Close the rear of a gas range. Heights are from the floor, x from the middle (right positive, seen from the front), depths rearward from the side panels' rear flanges.

- Flanges: x 350 to 378 each side. 4.2 mm screws at x ±361, heights 100 and 450, and at ±369, heights 710, 845, 875; lid posts share the latter, and their feet reach in to x ±348.
- Gas regulator: bears at depth 34.5; its 27 mm hexagon passes through at x -251, height 815, with M4 screws 32 to each side.
- Flue: 260 wide, from depth 5.5 to 25.6, rising to 930; its lugs bear at depth 34.5, with 4.2 mm screws at x ±151, height 730.
- Cord gland, 16 mm: (-195, 820). Fuse holder, 12.8 mm: (-195, 860). Terminal block screws: (-261, 750), (-209, 750). M4 earth bolt: (-295, 750).
- Cooktop's rear skirt: depth 4, ending at height 924.
- Anti-tip bracket, fixed to the floor: its tongue, at x -344 to -284 with its top at height 67.5, must pass under the sheet as the range slides back.

Spills must run off behind. The oven burner draws air from low down. 60,000 a year.

The regulator and the flue's lugs both bear 34.5 mm behind the side flanges, so the sheet becomes a shallow channel with that step and flanges out to x ±376. Galvanised DX51D, 0.5 mm thick, is blanked with all its holes and bent on a brake; it needs no further coat.

The top bends forward as an eave. It passes about 2.4 mm under the cooktop's skirt, reaches 13 mm in past the skirt's rear face, and falls 5 mm toward the rear, so a spill runs off outside. A notch 263 mm wide lets the 260 mm flue through, with air behind it. Over that width there is no eave, and the back can't bridge the gap in front of the flue, because it slides on from the rear. A spill over the cooktop's rear rim would drip inside there. So the cooktop's designer is asked for a 0.5 mm stainless strip, 320 mm wide, which turns spills aside onto the eave. It is laser welded along its whole length to the rear of the skirt, and reaches from height 932 to 955, 10 mm above the rim. Its foot stays above the flue, which stands only 1.5 mm behind the skirt. Its ends reach 28.5 mm past the notch on each side, so that the gathered spill lands on the eave. The strip's top and ends are hemmed flat to the rear, or they could cut a hand that wipes there. The cooktop doesn't have this strip yet, and must get it before the back is made: without it, spills still drip inside in front of the flue.

Six slots of 120 × 10 mm at heights 200 and 220 feed the oven burner: about 7,000 mm² in all. Three more, 80 × 8 mm, vent the top at x 275, on the side away from the mains parts. The regulator's hole is 32 mm, because a 27 mm hexagon measures 31.2 over its corners.

The part in FreeCAD (millimetres):

```python
"""Back. Its top reaches in under the cooktop's rim and sheds spills to the rear. The flue, and the air that cools its cover, rise through a notch.
y = 0 is the face of the range's front frame; the side panels' rear flanges, from which depths are given, end at y = 545."""

import FreeCAD as App
import Part
from FreeCAD import Vector

SIDES = (-1, 1)
HALF = 378
DEPTH = 545
TOP = 945
BASE = 62
SHIELD_T = 0.5
FLANGE_TOP = 890
SCREW_X = 361
BACK_Y, BACK_HALF, BACK_TOP, EAVE, BLOCK_EARS = 580, 338, 918, (536, 923), 26
CLEAR = 4.8
M4_CLEAR = 4.5
FLUE_W = 236
FLUE_RIM = 12
PIPE_X = -251
PIPE_Z = 815

# x and z of each hole
BLOCK, EARTH = ((x, 750) for x in (-235, -295))  # on the back, which stays cool enough for the cord
GLAND, FUSE = (-195, 820), (-195, 860)
BACK_SCREWS = [(s * SCREW_X, z) for s in SIDES for z in (100, 450)]
POST_SCREWS = [(s * (SCREW_X + 8), z) for s in SIDES for z in (710, 845, 875)]
FLUE_SCREWS = [(s * (FLUE_W / 2 + FLUE_RIM + 21), 730) for s in SIDES]
BLOCK_SCREWS = [(BLOCK[0] + s * BLOCK_EARS, BLOCK[1]) for s in SIDES]
REGULATOR_SCREWS = [(PIPE_X + s * 32, PIPE_Z) for s in SIDES]


def bent(span, t, r, *points):
    """Sheet that lies left of the points, with inside radius r, over a span of the third axis."""
    near = [Vector(x, y, span[0]) for x, y in points]
    lefts = [Vector(0, 0, 1).cross(b - a).normalize() for a, b in zip(near, near[1:])]
    sides, starts, ends = [], [], []
    for offset in (0, t):
        side = []
        start = near[0] + lefts[0] * offset
        starts.append(start)
        for corner, a, b in zip(near[1:-1], lefts, lefts[1:]):
            # distance from the near side to the bend's centre, positive to the left
            d = r + t if a.cross(b).z > 0 else -r
            centre = corner + (a + b) * (d / (1 + a.dot(b)))
            first, middle, last = [centre - n * (d - offset) for n in (a, (a + b).normalize(), b)]
            side += [Part.LineSegment(start, first).toShape(), Part.Arc(first, middle, last).toShape()]
            start = last
        end = near[-1] + lefts[-1] * offset
        ends.append(end)
        side.append(Part.LineSegment(start, end).toShape())
        sides.append(side)
    outline = sides[0] + [Part.LineSegment(*ends).toShape()] + sides[1][::-1] + [Part.LineSegment(*starts).toShape()]
    return Part.Face(Part.Wire(outline)).extrude(Vector(0, 0, span[1] - span[0]))


def hole(x, z, diameter):
    """Cutter for a round hole along y."""
    return Part.makeCylinder(diameter / 2, BACK_Y + 3, Vector(x, 0, z), Vector(0, 1, 0))


def slot(x, z, length, width):
    """Cutter for a slot along y, with its overall length along x."""
    r = width / 2
    h = length / 2 - r
    a, b = Vector(x - h, 0, z - r), Vector(x + h, 0, z - r)
    c, d = Vector(x + h, 0, z + r), Vector(x - h, 0, z + r)
    outline = Part.Wire([
        Part.LineSegment(a, b).toShape(),
        Part.Arc(b, Vector(x + h + r, 0, z), c).toShape(),
        Part.LineSegment(c, d).toShape(),
        Part.Arc(d, Vector(x - h - r, 0, z), a).toShape(),
    ])
    return Part.Face(outline).extrude(Vector(0, BACK_Y + 3, 0))


notch = FLUE_W / 2 + FLUE_RIM + 1.5
right = [(BACK_HALF, BACK_Y), (BACK_HALF, DEPTH + SHIELD_T), (HALF - 2, DEPTH + SHIELD_T)]
back = bent((BASE + 10, BACK_TOP - 4), SHIELD_T, 1, *right[::-1], *((-x, y) for x, y in right))
eave = bent((3 - BACK_HALF, BACK_HALF - 3), SHIELD_T, 1, (BACK_Y, FLANGE_TOP), (BACK_Y, BACK_TOP), EAVE)
eave = eave.rotated(Vector(0, 0, 0), Vector(1, 1, 1), 120)  # from x, y, z to y, z, x
flue_notch = Part.makeBox(2 * notch, BACK_Y, TOP - BACK_TOP + 4, Vector(-notch, 0, BACK_TOP - 4))

holes = [hole(x, z, CLEAR) for x, z in BACK_SCREWS + POST_SCREWS + FLUE_SCREWS + REGULATOR_SCREWS + BLOCK_SCREWS]
holes += [hole(*EARTH, M4_CLEAR), hole(*GLAND, 16.2), hole(*FUSE, 13), hole(PIPE_X, PIPE_Z, 32)]
# vents, on the side away from the mains
holes += [slot(275, z, 80, 8) for z in (860, 876, 892)]
# air for the oven burner
holes += [slot(x, z, 120, 10) for x in (-200, 0, 200) for z in (200, 220)]

result = back.fuse(eave).removeSplitter().cut(flue_notch).cut(holes).removeSplitter()
Part.show(result)
```
